Two control boards stand open on top of a demonstration robot. A plate above them should keep off hands and dropped tools, and offer a surface for the robot's name.

- Supports: four hexagonal posts, 5.5 mm across flats, with M3 threads, at the corners of a 92 × 66 mm rectangle. This rectangle is the datum.
- A row of upright plugs begins 21 mm outside one of its 66 mm sides. One more plug, near a corner, begins 8 mm outside the same side. All of these must stay reachable from above.
- The lower board reaches 33 mm outside that side and 5 mm outside the other three. The upper board lies within the rectangle.
- Other leads bend beneath the plate, in the 35 mm between board and post tops.
- Only light touches; indoors.
- One piece a year.

Hands and tools come from above, so a flat plate on the four posts protects what lies under it while the sides stay open for leads.

I extend it 5 mm beyond the post centres, to 102 × 76 mm. That covers the posts' corners, which reach 3.2 mm, and still leaves 16 mm free beside the row of plugs and 3 mm beside the single one. The upper board is covered whole, but the lower one's last 28 mm, round the plugs, stay bare. A hand or a dropped tool can still land there, so the plate as drawn misses that need. It must get a flap of the same sheet, 43 × 76 mm, hinged on top of the plate 15 mm in from the edge on the plug side. The flap lies on the plate, reaches 28 mm past it to the board's end, and lifts by hand to free the plugs; two 8 mm holes in it clear the screw heads. Until it is fitted, switch the robot off, both drives and logic, before using tools above it.

Acrylic sheet takes lettering well and insulates. At 2 mm it is stiff enough for a touch between posts 92 mm apart. A laser cuts the outline, with 1 mm corner radii, and four 3.4 mm holes for M3 screws. Undoing those four screws opens the boards.

CAD program (build123d, mm):

```python
"""Nameplate. The origin is the robot's, not the posts': their rectangle is centred on x = 6, y = 78, with the row of plugs toward -x. z = 0 is the plate's underside."""

from build123d import *

INTERFACE_AT = (-8, 78)
INTERFACE_HOLES = tuple((x, y) for x in (-32, 60) for y in (-33, 33))
NAMEPLATE_T, NAMEPLATE_MARGIN = 2, 5
CLEAR = {3: 3.4, 4: 4.5, 5: 5.5}  # ISO 273, medium


def shifted(points, by):
    return [(x + by[0], y + by[1]) for x, y in points]


INTERFACE_POSTS = shifted(INTERFACE_HOLES, INTERFACE_AT)

(x0, y0), (x1, y1) = INTERFACE_POSTS[0], INTERFACE_POSTS[-1]
with BuildPart() as plate:
    with BuildSketch():
        with Locations(((x0 + x1) / 2, (y0 + y1) / 2)):
            RectangleRounded(x1 - x0 + 2 * NAMEPLATE_MARGIN, y1 - y0 + 2 * NAMEPLATE_MARGIN, 1)
        with Locations(*INTERFACE_POSTS):
            Circle(CLEAR[3] / 2, mode=Mode.SUBTRACT)
    extrude(amount=NAMEPLATE_T)

result = plate.part
```
